This conductor takes 181 A from a copper bar to the start of a choke's winding, inside a sealed converter. Measure outward from the choke's centre, and up from the converter's floor.

- The winding's flat top is at 60 mm, and the copper ends 30 mm out. The joint there is never undone.
- The earthed core reaches 53 mm out and 50 mm up. Stay at least 5 mm away from it.
- The bar's top is at 38 mm. It lies from 70 to 100 mm out and has an M6 thread at 85 mm.
- Steel clips stand 25 mm to either side of the choke's centre plane, so keep within 20 mm.

Keep the current to about 3 A/mm². The joint at the bar must come apart for service. We need 1,200 a year.

A strip of copper 20 × 3 mm has 60 mm², so 181 A makes 3.0 A/mm². It is flat at both ends, which suits a weld on the winding and a screw on the bar, and 20 mm keeps it well inside the clips.

The shape is a Z. The upper end starts 25 mm out and overlaps the winding by 5 mm for the weld. It passes 10 mm above the core, drops at 60 mm out, 7 mm clear of the core's end, and lands on the bar at 38 mm. A 6.6 mm hole at 85 mm takes the M6 screw, and the strip ends 7 mm beyond its centre.

Both bends have an inside radius of 3 mm, equal to the thickness, which soft copper takes without cracking. The blank is cut by laser and folded, then tinned so that the screwed joint stays clean.

CAD program (build123d, mm):

```python
"""Choke input lead."""

import math
from build123d import *

X, Y, Z = Vector(1, 0, 0), Vector(0, 1, 0), Vector(0, 0, 1)
CUT = Mode.SUBTRACT
FLOOR_Z = 505
CHOKE_X, MODULE_X, TERMINAL_PITCH, INPUT_BAR_X = -105, 23, 28, -190
BAR_Z, BAR_T = FLOOR_Z + 30, 8


def facing(at, way):
    return Plane(origin=at, z_dir=way).location


def plane_at(axis, level):
    """The sketch plane across an axis. Its sizes are (y, z) across X, (x, z) across Y and (x, y) across Z."""
    return {"X": Plane.YZ.offset(level), "Y": Plane.XZ.offset(-level), "Z": Plane.XY.offset(level)}[axis]


def prism(axis, corners, span, mode=Mode.ADD, grow=0, taper=0):
    """An outline of corners (u, v) or (u, v, radius), extruded over the span."""
    with BuildSketch(plane_at(axis, span[0])) as outline:
        with BuildLine():
            Polyline([c[:2] for c in corners], close=True)
        make_face()
        for u, v, radius in (c for c in corners if len(c) > 2 and c[2]):
            fillet(outline.vertices().sort_by_distance((u, v))[0], radius)
        if grow:
            offset(amount=grow)
    way = {"X": X, "Y": Y, "Z": Z}[axis] * math.copysign(1, span[1] - span[0])
    extrude(outline.sketch, abs(span[1] - span[0]), dir=way, taper=taper, mode=mode)


def about(middle, size):
    return middle - size / 2, middle + size / 2


def bosses(points, way, d, length, mode=Mode.ADD):
    with Locations(*[facing(p, way) for p in points]):
        Cylinder(d / 2, length, align=(Align.CENTER, Align.CENTER, Align.MIN), mode=mode)


def bores(points, way, d, depth):
    bosses(points, way, d, depth, CUT)


def bore(at, way, d, depth):
    bores([at], way, d, depth)


CLEARANCE = {3: 3.4, 4: 4.5, 5: 5.5, 6: 6.6, 8: 9, 10: 11, 12: 13.5}
LEAD_T, LEAD_W, LEAD_START, LEAD_TOP, LEAD_DROP, LEAD_END = 3, 20, 25, 60, 60, 7
CHOKE_LEADS = {-1: (CHOKE_X - INPUT_BAR_X, BAR_Z + BAR_T - FLOOR_Z), 1: (MODULE_X - TERMINAL_PITCH - CHOKE_X, BAR_Z - FLOOR_Z)}  # reach and level of the hole
side = -1

(reach, level), top, drop, t = CHOKE_LEADS[side], LEAD_TOP, LEAD_DROP, LEAD_T
with BuildPart() as lead:
    prism("Y", [(side * c[0], *c[1:]) for c in (
        (LEAD_START, top), (drop, top, t), (drop, level, 2 * t), (reach + LEAD_END, level), (reach + LEAD_END, level + t),
        (drop + t, level + t, t), (drop + t, top + t, 2 * t), (LEAD_START, top + t))], about(0, LEAD_W))
    bore((side * reach, 0, level), Z, CLEARANCE[6], t)

result = lead.part
```
